- Small spur gear at the front end of the central shaft in a robot's forearm; it drives the tool flange's gear train.
- Datum: the shaft's shoulder, 10 mm across. In front of it the shaft is ground to 8.01 mm and ends at 10.5 mm.
- Mating wheel: module 0.8, 40 teeth, no profile shift, axis 28 mm away, teeth from 2.5 to 10.5 mm. Ratio 4:3.
- Just behind the shoulder, at −0.5 mm, is the face of another gear, 25.6 mm across, that turns at its own speed.
- A fixed plate lies in front at 12.5 mm.
- Torque about 4 N m at peak, reversing.
- Runs in grease. 1,500 a year.

The wheel's 40 teeth and the 4:3 ratio fix this gear at 30 teeth of module 0.8, with an 8 mm face to match. It is hobbed from 16MnCr5, case-hardened, and ground in the bore and on the flanks. The tooth force is 4 / 0.012 = 330 N.

A keyseat would weaken the 8 mm shaft, and at this torque none is needed. The gear is shrunk on: a 7.99 mm bore on the 8.01 mm shaft. By calculation the 0.02 mm of interference holds about 20 N m at a friction of 0.12, five times the need. Heat alone does not get the gear on: at 170 °C, about as hot as its case can go without softening, the bore grows by only 0.014 mm. So the shaft's end is chilled in liquid nitrogen, which takes another 0.015 mm off it and leaves 0.009 mm of play.

A 16 mm hub runs 2.5 mm back from the teeth to the shaft's shoulder. It sets the gear's place when it is pushed on hot, lengthens the grip to 9.5 mm between the lead-ins and keeps the teeth 3 mm away from the gear behind. Both ends of the bore have a 0.5 mm lead-in.

The model, in CadQuery:

```python
"""Turn gear. z runs forward along the shaft from the wrist's centre; the shaft's shoulder is at z = -86.5."""

import math
import cadquery as cq


def polar(radius, angle):
    return radius * math.cos(math.radians(angle)), radius * math.sin(math.radians(angle))


FOREARM = 600
LEAD = 0.5
LIGHT_PRESS = 0.01
BACKLASH = 0.01


def tight(d):
    """The shaft of a shrink fit."""
    return d + max(0.02, round(0.002 * d, 3))


def shrunk_bore(d):
    """The bore that is shrunk onto an m6 shaft or pin."""
    return round(2 * d + LIGHT_PRESS - tight(d), 3)


WRIST_PINION = (0.8, 30, 0)  # module, teeth, shift
SMALL_BEARING = (8, 22, 7)
BEND_GEARS, TURN_GEARS = (-95, -87), (-84, -76)


def flank(module, count, shift, dedendum=1.25, backlash=BACKLASH):
    """An involute flank from root to tip: (radius, angle from the middle of the tooth)."""
    pressure, pitch = math.radians(20), module * count / 2
    base, root, tip = pitch * math.cos(pressure), pitch + module * (shift - dedendum), pitch + module * (shift + 1)
    involute = lambda a: math.tan(a) - a
    half = (math.pi / 2 + 2 * shift * math.tan(pressure) - backlash / module) / count + involute(pressure)
    return [(r, math.degrees(half - involute(math.acos(min(base / r, 1))))) for r in (root + (tip - root) * k / 5 for k in range(6))]


def spur_teeth(gear, start, end):
    """A toothed disc of (module, teeth, shift); a tooth stands on +x."""
    side, pitch_angle = flank(*gear), 360 / gear[1]
    profile = cq.Workplane("XY", origin=(0, 0, start))
    for k in range(gear[1]):
        rising = [polar(r, pitch_angle * k - angle) for r, angle in side]
        falling = [polar(r, pitch_angle * k + angle) for r, angle in side]
        if k:
            profile = profile.lineTo(*rising[0])
        profile = profile.spline(rising).lineTo(*falling[-1]).spline(falling[::-1])
    return profile.close().extrude(end - start)


def wheel(gear, teeth, hub, ends, seat):
    """A spur wheel with its hub."""
    hub_body = cq.Workplane("XY", origin=(0, 0, ends[0])).circle(hub / 2).extrude(teeth[0] - ends[0])
    return (
        spur_teeth(gear, *teeth)
        .union(hub_body)
        .faces(">Z")
        .workplane(origin=(0, 0, ends[1]))
        .hole(seat)
        .edges("%CIRCLE")
        .edges(cq.selectors.RadiusNthSelector(0))
        .chamfer(LEAD)
    )


TURN_SHOULDER = FOREARM + BEND_GEARS[1] + 0.5

result = wheel(WRIST_PINION, TURN_GEARS, 16, (TURN_SHOULDER - FOREARM, TURN_GEARS[1]), shrunk_bore(SMALL_BEARING[0]))
```
